Air trapped under a pool robot's lid has to escape upward when the machine sinks, yet no water may be drawn back in when the pump pulls, at up to 0.05 bar. The valve's seat is a plate sloping 13°, with two rows of four slots, each slot 22 × 2.2. Together they span 100 mm across. Four pegs of 2.6 mm stand behind them in a row, 13 and 39 either side of the middle, and the far edge of the slots is 9.2 ahead of the pegs. Walls stand 107 apart, and just over 3 behind the pegs. The part that covers the slots must open by itself under a few millimetres of water pressure. Chlorinated water, warm sun on the lid; 6,000 pieces a year.

A strip of soft rubber is valve, hinge and seal at once. I cut it from 0.5 mm EPDM sheet, which stands chlorine and warmth. A flat outline like this needs only a cutting die, not a mould.

It measures 104 × 13.4 mm. That covers the slots with 2 mm to spare at each end and about 1 mm at the free edge. Behind the pegs only 3 mm remain, because of the wall.

The four holes are 2.4 mm for 2.6 mm pegs, so the strip grips them and stays on without glue. The free side lifts like a tongue. The strip weighs about 0.8 g, or 5.6 Pa over its 14 cm². While shut it feels the air only through the slots, 3.9 cm², so by moments about the pegs its weight asks for some 13 Pa. Bending asks for more: with rubber of about 3 MPa, and air under the whole free side, lifting the edge by 1 mm takes 8 × 3 × (0.5³ / 12) × 1 / 10.4⁴ N/mm², or 21 Pa, on top of the 5.6 Pa of weight. When the pump draws, the strip is pulled onto the plate. The slots are just 2.2 mm wide, so it cannot be sucked into them.

A 1 mm sheet is too stiff to open as it must: 3 mm of water, 30 Pa, raises its edge by only about 0.1 mm, and an opening of 1 mm takes some 19 mm of water. So the sheet is 0.5 mm, which has an eighth of the stiffness and half the weight. 13 Pa start to lift it, and about 27 Pa, just under 3 mm of water, raise the edge by 1 mm. Under 0.05 bar the thinner strip sags some 0.05 mm at most into a slot, so it still shuts.

The part in build123d (millimetres):

```python
"""Air flap. Air lifts it; the pump's suction draws it shut over the slots"""

from build123d import *

CUT = Mode.SUBTRACT
VALVE_PEGS, VALVE_PEG, VALVE_SIZE = (-39, -13, 13, 39), 2.6, (104, 3, 10.4, 0.5)  # width, length behind and ahead of the pegs, thickness

width, behind, ahead, thick = VALVE_SIZE
with BuildPart() as flap:
    with BuildSketch():
        with Locations((0, (behind - ahead) / 2)):
            RectangleRounded(width, behind + ahead, 1)
        with Locations([(x, 0) for x in VALVE_PEGS]):
            Circle(VALVE_PEG / 2 - 0.1, mode=CUT)
    extrude(amount=thick)

result = flap.part
```
